- Eight of these hang two small plates, which carry the camera's rubber dampers, below a drone's body.
- The gap between the body's underside and the small plates is 23 mm.
- Both plates are 2 mm thick. An M3 × 8 screw comes through each, one from above and one from below, on the same axis.
- A moving plate passes alongside; nothing may stand out more than 6 mm from the spacer's axis.
- Together they carry about 2 kg, with knocks when the dampers reach their stops.
- 4,000 a year.

I turn these from 6 mm aluminium bar, 23 mm long. The bar needs no outside cut, leaves 1.5 mm of wall round an M3 thread, and stays 3 mm inside the room allowed.

Each screw enters 8 − 2 = 6 mm, so I tap 8 mm from either end and the tips never bottom. The 2.5 mm tapping hole goes right through, drilled to the middle from each end; that avoids one deep hole and makes both ends alike, so the spacer cannot be fitted the wrong way round. The ends are faced square, because eight of them set the plates level, and a 0.3 mm chamfer removes the burrs.

The part in CadQuery (millimetres):

```python
"""Damper spacer."""

import cadquery as cq

SPACER_D, SPACER_L, SPACER_TAP = 6, 23, 8

spacer = (
    cq.Workplane("XY")
    .circle(SPACER_D / 2)
    .extrude(SPACER_L)
    .edges("%CIRCLE")
    .chamfer(0.3)
    .faces(">Z")
    .workplane()
    .cboreHole(2.5, 3, SPACER_TAP)
    .faces("<Z")
    .workplane()
    .hole(3, SPACER_TAP)
)

result = spacer
```
